Chips and cutting fluid must stay out of the gear room at the rear of a lathe chuck, and the ring inside must not drop back; 4,000 covers a year do both jobs. Measured back from the chuck's front face, the room is 161 mm across and a 94 mm hub with a 65 mm bore ends at 60 mm, with three M6 threads on an 82 mm circle, while the lathe's plate may come as close as 70 mm. The ring's rear land, 94.03 to 106 mm in diameter, lies at 42.5 mm, and midway between the threads three pinions, already fitted, cross at 50 mm: 13.94 mm pilots from radius 38 to 57 mm, then teeth that reach back to 64.8 mm. The ring's working thrust goes forward, so the cover carries little load.

Light load and a simple round shape suit grey cast iron, sand cast and turned on both sides. The plate is 160.6 mm across and 4.4 mm thick. It runs from 65.3 to 69.7 mm, clear of the pinion teeth by 0.5 mm and of the lathe's plate by 0.3 mm. Round its rim is a gap of 0.2 mm, which by itself would hold back all but the finest chips but not cutting fluid. The rim therefore gets a bead of oil-resistant silicone sealant before the cover is fitted, enough to fill the gap all round, with the surplus wiped off flush at the rear. The sealant has to be renewed whenever the cover comes off.

A collar of 94.2 mm bore and 108 mm outside reaches forward round the hub to 42.6 mm, 0.1 mm behind the ring's land. The cover seats on the end of the hub, which sets that gap.

The pinions are in place first, so the collar has three notches, 16 mm wide and open to the front. They pass over the pilots with 1 mm to spare on each side. Counterbores of 11 mm sink the M6 heads 0.4 mm below the rear face and leave 3.3 mm of iron under them.

CAD program (CadQuery, mm):

```python
"""Back cover."""

import cadquery as cq

JAW_ANGLES, PINION_ANGLES = (0, 120, 240), (60, 180, 300)
HUB_Z = -60
SCROLL_BACK = -42.5
COVER_D, COVER_BORE, COVER_BACK, COVER_FRONT = 160.6, 66, -69.7, -65.3  # sealant fills the 0.2 mm round the rim
COLLAR_D, COLLAR_BORE, COLLAR_Z = 108, 94.2, SCROLL_BACK - 0.1
NOTCH_W, NOTCH_Z = 16, -58
COVER_PCD = 82
COVER_SEAT_D = 11
COVER_SEAT_Z = -63.3
COVER_HOLE_D = 6.6

# the collar backs the scroll
cover = (
    cq.Workplane("XZ")
    .polyline([
        (COVER_BORE / 2, COVER_BACK), (COVER_D / 2, COVER_BACK), (COVER_D / 2, COVER_FRONT), (COLLAR_D / 2, COVER_FRONT),
        (COLLAR_D / 2, COLLAR_Z), (COLLAR_BORE / 2, COLLAR_Z), (COLLAR_BORE / 2, HUB_Z), (COVER_BORE / 2, HUB_Z),
    ])
    .close()
    .revolve(360, (0, 0, 0), (0, 1, 0))
)

notches = (
    cq.Workplane("XY", origin=(0, 0, NOTCH_Z))
    .polarArray(COLLAR_D / 2, PINION_ANGLES[0], 360, len(PINION_ANGLES))
    .rect(2 * NOTCH_W, NOTCH_W)
    .extrude(COLLAR_Z - NOTCH_Z)
)
cover = cover.cut(notches)

cover = (
    cover.faces("<Z")
    .workplane(origin=(0, 0, COVER_BACK))
    .polarArray(COVER_PCD / 2, JAW_ANGLES[0], 360, len(JAW_ANGLES))
    .cboreHole(COVER_HOLE_D, COVER_SEAT_D, COVER_SEAT_Z - COVER_BACK, HUB_Z - COVER_BACK)
)

result = cover
```
